A forked lug on a crusher's jaw is 75 mm wide, with a 31 mm slot in the middle and a 20 mm hole through both cheeks. In the slot sits a 30 mm thick eye, also bored 20 mm, which pulls with about 5 kN square to the hole. This part is the hinge between them. The eye rocks on it a few degrees, 5.5 times a second, among dust and smeared grease. Tightening must not squeeze the lug's cheeks together, and the part must not work loose. It is replaced with ordinary spanners when worn; the machines built each year take 80.

A shoulder pin answers the squeezing problem. The plain shank is 77 mm long, 2 mm more than the lug is wide, so the washer and self-locking nut tighten against the pin's own shoulder and the cheeks stay free.

The shank is 19.92 mm in diameter, a sliding fit in the 20 mm holes. In double shear it carries 5000 / 623 = 8 MPa, so wear decides its life and plain C45 is enough.

Beyond the shoulder the pin steps down to M16, 27 mm long. A 3 mm relief at the thread's root lets the washer sit flat on the shoulder.

It is turned from 30 mm hexagon bar. The bar's own flats become the 10 mm high head, so a common 30 mm spanner holds it and no milling is needed.

The part in CadQuery (millimetres):

```python
"""Rod pin. Shoulder pin: its head bears on z = 0, its thread points to -z."""

from math import cos, radians
import cadquery as cq

SLIP = 0.04
RING_CHAMFER = 1.5
CLEVIS_WIDTH = 75
ROD_D = 20
PIN_HEAD, PIN_PLAY, PIN_RELIEF = 10, 2, 3
PIN_THREAD_D, PIN_THREAD = 16, 27
FLATS = {12: 18, 16: 24, 20: 30, 24: 36, 36: 55}


def turned(outline):
    """An outline of (radius, z), revolved about z."""
    return cq.Workplane("XZ").polyline(outline).close().revolve(360, (0, 0, 0), (0, 1, 0))


def hexagon_bevel(flats):
    """Outline of the cone that breaks a hexagon's corners."""
    corner = flats / 2 / cos(radians(30))
    return [(flats / 2 - 0.1, 0), (corner + 0.1, (corner - flats / 2) * 0.8)]


def hexagon(flats, height):
    bevel = hexagon_bevel(flats)
    blank = turned([(0, 0), *bevel, *[(r, height - z) for r, z in reversed(bevel)], (0, height)])
    return cq.Workplane("XY").polygon(6, flats / cos(radians(30))).extrude(height).intersect(blank)


def pin_shank():
    """Outline from the tip to the head: M16, its relief, and the shank that the eye turns on."""
    r, crest, shoulder = ROD_D / 2 - SLIP, PIN_THREAD_D / 2, -CLEVIS_WIDTH - PIN_PLAY
    tip, core = shoulder - PIN_THREAD, crest - RING_CHAMFER
    return [
        (core, tip),
        (crest, tip + RING_CHAMFER),
        (crest, shoulder - PIN_RELIEF),
        (core, shoulder - PIN_RELIEF),
        (core, shoulder),
        (r, shoulder),
        (r, 0),
    ]


shank = pin_shank()
result = hexagon(FLATS[ROD_D], PIN_HEAD).union(turned([(0, shank[0][1]), *shank, (0, 0)]))
```
